Between the beams of a 2,000 mm track module lies a floor that keeps chips and coolant in the bed; measured from the bed's middle and the top of its three cross plates, which are 850 mm apart and can carry ribs, it is welded to a rack seat at y −230 and to a beam at y 280. A drive travels along the module, from y −246 to −113 and down to 11 mm above the plates, and may be shifted 6 mm towards the middle, with a 4 mm grease hose along that side, while everything else on the carriage stays above 85 mm. A felt gear 63 mm across, hanging at y −171, must come out downwards; a fitter may put 1 kN on the floor, and 200 are made a year.

The drive needs a deep channel and the rest of the floor does not, so I make one sheet with a step: two bends in 5 mm S235, laser-cut and folded.

The low part lies on the cross plates with its top at 5 mm, 6 mm under the drive. The upright's inner face is at y −100, 13 mm from the drive, which covers its 6 mm shift and the hose. The upper part has its top at 70 mm, clear of the 85 mm line, and rests on ribs.

The upright stiffens the sheet between ribs. Across the upper part the span is 375 mm. Taking a strip as wide as that, 1 kN gives 1,000 × 375 / 4 over 1,560 mm³, or 60 MPa.

A 70 mm hole in the channel at y −171 lets the felt gear out. Left open it would drain the bed, so a bought rubber plug closes it from below; the plug stands 2 mm above the channel's floor, 4 mm under the drive.

The part in build123d (millimetres):

```python
"""Deck."""

import math
from typing import NamedTuple
from build123d import *

PX = (1, 0, 0)
PY = (0, 1, 0)
PZ = (0, 0, 1)
NZ = (0, 0, -1)
PITCH = {3: 0.5, 4: 0.7, 5: 0.8, 6: 1, 8: 1.25, 10: 1.5, 12: 1.75, 16: 2, 20: 2.5}
TAP_DRILL = {3: 2.5, 4: 3.3, 5: 4.2, 6: 5, 8: 6.8, 10: 8.5, 12: 10.2, 16: 14, 20: 17.5}
POINT, JIG_POINT = 140, 118  # angle of a drill's point, on the mill and on the drill press


class Holes(NamedTuple):
    """Like holes, with their mouths at these points of a face that looks along out."""
    at: list
    out: tuple
    d: float
    depth: float
    kind: str = "drill"  # drill, tap or ream
    blind: bool = False
    counterbore: tuple = ()  # diameter, depth
    countersink: float = 0
    above: float = 0  # metal that may stand over the mouth
    jig: bool = False  # a blind hole from the drill press, which reams as deep as it drills


class Fold(NamedTuple):
    """Bent sheet: one face of its section in (y, z), with the metal on the left, drawn out along x."""
    line: list
    t: float
    radius: float
    width: float


def plane(at, out):
    """A work plane that looks along out; its x is the piece's x, or y on an end face."""
    normal = Vector(out).normalized()
    across = Vector(PY if abs(normal.X) > 0.9 else PX)
    return Plane(at, across - normal * across.dot(normal), normal)


def ring(at, out, circle, count=0, start=0, angles=()):
    angles = [math.radians(a) for a in angles or [start + 360 * k / count for k in range(count)]]
    return [tuple(plane(at, out).from_local_coords((circle / 2 * math.cos(a), circle / 2 * math.sin(a), 0))) for a in angles]


MODULE = 2000
BED_W = 800
BEAM_W = 120
BEAM_INSIDE = BED_W / 2 - BEAM_W
RACK_LINE = 26
RACK_TOOTH = 10
PINION_TEETH = 28
PINION_R = PINION_TEETH * RACK_TOOTH / (2 * math.pi)
RACK_SEAT_W, RACK_BACK = 50, 30
RACK_Y = RACK_BACK - BEAM_INSIDE
DECK_T, DECK_TOP, GUTTER_Y = 5, 70, -95  # the pinion runs in a gutter along the near beam
DECK = Fold([(RACK_SEAT_W - BEAM_INSIDE, 0), (GUTTER_Y, 0), (GUTTER_Y, DECK_TOP - DECK_T), (BEAM_INSIDE, DECK_TOP - DECK_T)], DECK_T, 6, MODULE)
DRIVE_Y = RACK_Y + RACK_LINE + PINION_R
FELT_TEETH = 18
FELT_ANGLE = 180 - 180 / PINION_TEETH
FELT_R = PINION_R * FELT_TEETH / PINION_TEETH
FELT_AT = ring((0, 0, 0), PZ, 2 * (PINION_R + FELT_R), angles=[FELT_ANGLE])[0]
SERVICE_HOLE = Holes([(425, round(DRIVE_Y + FELT_AT[1]), 0)], NZ, 70, DECK_T)  # the felt gear is changed through the deck


def trace(points):
    """A closed outline of corners (u, v) or (u, v, radius), as steps (start, end, middle of the arc or None, signed radius)."""
    corners = []
    for a, b, c in zip([points[-1], *points], points, [*points[1:], points[0]]):
        here, r = Vector(b[:2]), b[2] if len(b) > 2 else 0
        back, on = (Vector(a[:2]) - here).normalized(), (Vector(c[:2]) - here).normalized()
        half = math.radians(back.get_angle(on)) / 2
        side = r / math.tan(half)
        middle = here + (back + on).normalized() * (r / math.sin(half) - r) if r else None
        corners.append((here + back * side, here + on * side, middle, math.copysign(r, on.cross(back).Z)))
    steps = []
    for (start, end, middle, r), following in zip(corners, [*corners[1:], corners[0]]):
        steps += [(start, end, middle, r)] * bool(r) + [(end, following[0], None, 0)] * ((following[0] - end).length > 1e-6)
    return steps


def outline(points, on=Plane.XY):
    """The sketch of an outline on a work plane."""
    edges = [Edge.make_three_point_arc(start, middle, end) if r else Edge.make_line(start, end) for start, end, middle, r in trace(points)]
    face = Face(Wire(edges))
    return on * (face if face.normal_at().Z > 0 else -face)


def drilled_depth(h):
    """How deep the drill's full diameter goes under a blind thread or reamed seat."""
    return h.depth + {"tap": 2 * PITCH.get(h.d, 0), "ream": 0 if h.jig else 1, "drill": 0}[h.kind]


def drill_size(h):
    return {"tap": TAP_DRILL.get(h.d), "ream": round(h.d - 0.2, 1), "drill": h.d}[h.kind]


def drill(*patterns):
    for h in patterns:
        r, core = h.d / 2, drill_size(h) / 2
        if h.counterbore:
            mouth = [(h.counterbore[0] / 2, h.above), (h.counterbore[0] / 2, -h.counterbore[1]), (r, -h.counterbore[1])]
        else:
            mouth = [(h.countersink / 2, 0), (r, r - h.countersink / 2)] if h.countersink else [(r, h.above)]
        floor = [(core, -depth) for depth in sorted({h.depth, drilled_depth(h)})] * (h.blind and h.kind != "drill")
        tip = drilled_depth(h) + core / math.tan(math.radians((JIG_POINT if h.jig else POINT) / 2)) if h.blind else h.depth
        tool = Solid.revolve(outline([(0, h.above), *mouth, (r, -h.depth), *floor, (0, -tip)], Plane.XZ), 360, Axis.Z)
        add([plane(p, h.out).location * tool for p in h.at], mode=Mode.SUBTRACT)


def fold_section(fold):
    """The section of bent sheet: its two faces, with the inner and outer radius at each bend."""
    points = [Vector(p) for p in fold.line]
    ways = [(b - a).normalized() for a, b in zip(points, points[1:])]
    lefts = [Vector(-w.Y, w.X) * fold.t for w in ways]
    near, far = [fold.line[0]], [tuple(points[0] + lefts[0])[:2]]
    for p, a, b, u, v in zip(points[1:], ways, ways[1:], lefts, lefts[1:]):
        outer, corner = a.cross(b).Z > 0, p + (u + v) / (1 + a.dot(b))
        near.append((p.X, p.Y, fold.radius + fold.t * outer))
        far.append((corner.X, corner.Y, fold.radius + fold.t * (not outer)))
    return [*near, fold.line[-1], tuple(points[-1] + lefts[-1])[:2], *far[::-1]]


def bent_sheet(fold, *holes):
    with BuildPart() as sheet:
        extrude(outline(fold_section(fold), Plane.YZ), fold.width / 2, both=True)
        drill(*holes)
    return sheet.part


result = bent_sheet(DECK, SERVICE_HOLE)
```
